In a driverless reach truck's mast, two leaf chains run over pulleys on the rising inner mast and lift the fork carriage at twice its speed. This is the pulley for one chain.

1. Chain: 15.875 mm pitch, within 16 × 16 mm in section. Its two runs hang 120 apart, centre to centre.
2. Bearing: double-row ball bearing 25 × 62 × 25.4, centred on the chain's plane. Its inner ring sits between spacers of 34 diameter.
3. Room: 18 mm to each side of the chain's plane, and a radius of 90 under the crosshead.
4. Load: up to 10.6 kN in each run with an off-centre pallet, 21 kN on the pulley.
5. Speed: up to 72 mm/s of mast travel, some 11 turns a minute.
6. Greased chain, indoor use, 600 pulleys a year.

The hanging runs fix the chain's middle line at a radius of 60. With a 16 mm chain and a quarter of a millimetre for play, the tread comes to 103.5 mm diameter. A flange of 120 diameter on each side reaches the chain's middle, enough to keep it in line.

The groove is 20 wide for the 16 mm chain and the flanges are 5 thick. That makes 30 in all and leaves 3 mm on each side of the available room.

Turned C45 suits 21 kN: plates press on the tread with their edges, which would mark a plastic. Over 20 mm of steel remains between tread and bearing. Groove and bearing seat are cut in one chucking, so they run true.

The seat is 0.03 under 62 for a press fit. A small lip at one end stops the bearing exactly in the chain's plane, and the other end stays open for pressing it in.

CAD program (FreeCAD, mm):

```python
"""Chain pulley."""

import FreeCAD as App
import Part
from FreeCAD import Vector

PULLEY_R = 60
TIGHT = 0.03


def turned(*profile):
    """Revolves a profile of (radius, z) about z."""
    points = [Vector(r, 0, z) for r, z in profile]
    face = Part.Face(Part.makePolygon(points + points[:1]))
    return face.revolve(Vector(0, 0, 0), Vector(0, 0, 1), 360)


PULLEY_BEARING = (25, 62, 25.4)
CHAIN_D = 16

seat, w, tread = (PULLEY_BEARING[1] - TIGHT) / 2, PULLEY_BEARING[2] / 2, PULLEY_R - CHAIN_D / 2 - 0.25
pulley = turned((seat + 0.5, -15), (PULLEY_R, -15), (PULLEY_R, -10), (tread, -10), (tread, 10), (PULLEY_R, 10), (PULLEY_R, 15), (seat - 3, 15), (seat - 3, w), (seat, w), (seat, -14.5))

result = pulley
Part.show(result)
```
